- Inner half of the wheel that drives a flipper's toothed belt on a tracked robot. Two per robot, 600 a year.
- Datum: the drive sleeve's end face, distances outboard.
- Sleeve: face 45 across, pilot 29.95, four M4 screws on a 37 circle at 45 degrees. A steel sleeve, 6 across and 4 long, surrounds each screw and takes its clamp. A washer 45 across and the screw heads lie outboard.
- Belt: inner face at radius 79.7, 40 teeth round the wheel at 12.7 on the cords, each 2.5 high and 6 wide at the root. The teeth start 3 from the datum.
- The flipper's arm plate turns past at 21.5. Its screw heads, within 42.6 across, reach in to 19.3, and its hub, 25 across, to 4.3.
- Torque up to 18 N m, both ways.
- The robot has no springs: its wheels themselves must soften kerbs and stones.
- Mud, stones, water.

Spring, gear and hub in one piece, 600 times a year: that's a moulding. Glass-filled PA6 is stiff enough for teeth and still lets thin spokes bend.

Twenty-two curved spokes join a nave of 52 to the rim. A straight spoke would stand like a column; a curved one bends. Measured square to their sides, they taper from about 1.9 to 1.3 mm across the width, which leaves each side at least 0.4 degrees of draft.

The rim has 40 grooves, 2.7 deep and 7.6 wide at the mouth, so a belt tooth enters freely. A 2.2 mm ring closes their inboard ends, and the belt's teeth meet it after 0.8 mm of drift.

The web is 4 mm thick, as long as the steel sleeves, so metal takes the clamp. The sleeves sit in four notches and pass the torque: 18 N m / 18.5 mm / 4 = 243 N each. A notch is straight inside the screw circle, so only the outer half of its sleeve, 3 x 4 mm, is fully backed: 20 MPa on the plastic, about a fifth of its strength when damp. The wheel ends at 20.5, 1 mm short of the arm plate. The plate's screw heads turn inside the nave, 2 mm clear of its wall.

The part in CadQuery (millimetres):

```python
"""Inner flipper wheel. z = 0 is the drive sleeve's end face, and outboard is -z."""

import math
import cadquery as cq

LOOSE = 0.3
DRAFT, SPOKE_DRAFT = 0.6, 1  # mouldings, degrees
CORD = (0.8, 1.5)
TRACK_PITCH = 12.7
WHEEL_TEETH = 40
CORD_H = sum(CORD) / 2  # the pitch line: the teeth are spaced along the cords, which are as long round a wheel as on a run
LAND_R = round(WHEEL_TEETH * TRACK_PITCH / (2 * math.pi) - CORD_H, 1)
HALF_WHEEL_W = 20.5
WEB_T = 4
SPOKES, SPOKE_T = 22, 2.1
SPOKE_LINE = [(24, 0), (50, 3), (75.3, -17)]  # radius and angle along a spiral spoke
NAVE_D, NAVE_BORE, RIM_BORE, RIM_FACE_BORE = 52, 47, 150.6, 134
AXLE_D = 30
HUB_PCD = 37
LIMITER_D = 6


def polar(r, angle):
    return r * math.cos(math.radians(angle)), r * math.sin(math.radians(angle))


def turned(*corners):
    """A turned piece through corners (diameter, z)."""
    return cq.Workplane("XZ").polyline([(d / 2, z) for d, z in corners]).close().revolve(360, (0, 0), (0, 1))


def grooved(r, teeth, depth, mouth, bottom, z):
    """The rim of a toothed wheel, a tooth on +x."""
    shape = [(r, -mouth / 2), (r - depth, -bottom / 2), (r - depth, bottom / 2), (r, mouth / 2)]
    points = [polar(q, (k + 0.5) * 360 / teeth + math.degrees(u / r)) for k in range(teeth) for q, u in shape]
    return cq.Wire.makePolygon([cq.Vector(x, y, z) for x, y in points], close=True)


def lean(height, angle=DRAFT):
    return abs(height) * math.tan(math.radians(angle))


def limiter_notches(d, depth):
    """Four slots from a wheel's bore out to its screws."""
    return cq.Workplane("XY").polarArray(HUB_PCD / 2 - 3, 45, 360, 4).slot2D(6 + d, d).extrude(-depth)


def spoke_window(z):
    """The opening between two spokes, z from the parting."""
    t, inner, outer = SPOKE_T / 2 - lean(z, SPOKE_DRAFT), NAVE_D / 2 - lean(z), RIM_BORE / 2 + lean(z)
    (r0, a0), middle, (r2, a2) = SPOKE_LINE
    line, step = [(inner, a0, 1.1), (*middle, 1), (outer, a2, 1.9)], 360 / SPOKES  # the last number: how slanted the spoke stands there
    lower = [polar(r, a - 0 + math.degrees(t * slant / r)) for r, a, slant in line]
    upper = [polar(r, a + step - math.degrees(t * slant / r)) for r, a, slant in line]
    window = (
        cq.Workplane("XY", origin=(0, 0, z))
        .moveTo(*lower[0])
        .threePointArc(lower[1], lower[2])
        .threePointArc(polar(outer, a2 + step / 2), upper[2])
        .threePointArc(upper[1], upper[0])
        .threePointArc(polar(inner, a0 + step / 2), lower[0])
        .wire()
    )
    face = cq.Face.makeFromWires(window.val())
    return face.fillet2D(0.6, face.Vertices()).outerWire()


def wheel_rim(z):
    return grooved(LAND_R - 0.05 - lean(z), WHEEL_TEETH, 2.7, 7.6 + 2 * lean(z), 6 + 2 * lean(z), z)


def spoked_half(width, web):
    """Toothed rim, spokes and nave from the parting at z = 0 down to -width, with a web across the nave."""
    window = cq.Solid.makeLoft([spoke_window(0), spoke_window(-width)], True)
    windows = [window.rotate(cq.Vector(0, 0, 0), cq.Vector(0, 0, 1), k * 360 / SPOKES) for k in range(SPOKES)]
    rim = cq.Solid.makeLoft([wheel_rim(0), wheel_rim(-width)], True)
    nave = turned((0, -web), (NAVE_BORE - 0.5, -web), (NAVE_BORE - 0.5 + 2 * lean(width - web), -width), (0, -width))
    return cq.Workplane(obj=rim.cut(*windows)).cut(nave)


def flipper_wheel(web):
    face = turned((RIM_FACE_BORE, 0), (2 * LAND_R, 0), (2 * LAND_R, -2.2), (RIM_FACE_BORE, -2.2))
    return spoked_half(HALF_WHEEL_W, web).union(face)


result = (
    flipper_wheel(WEB_T)
    .cut(cq.Workplane("XY").circle((AXLE_D + LOOSE) / 2).extrude(-WEB_T))
    .cut(limiter_notches(LIMITER_D, WEB_T))
)
```
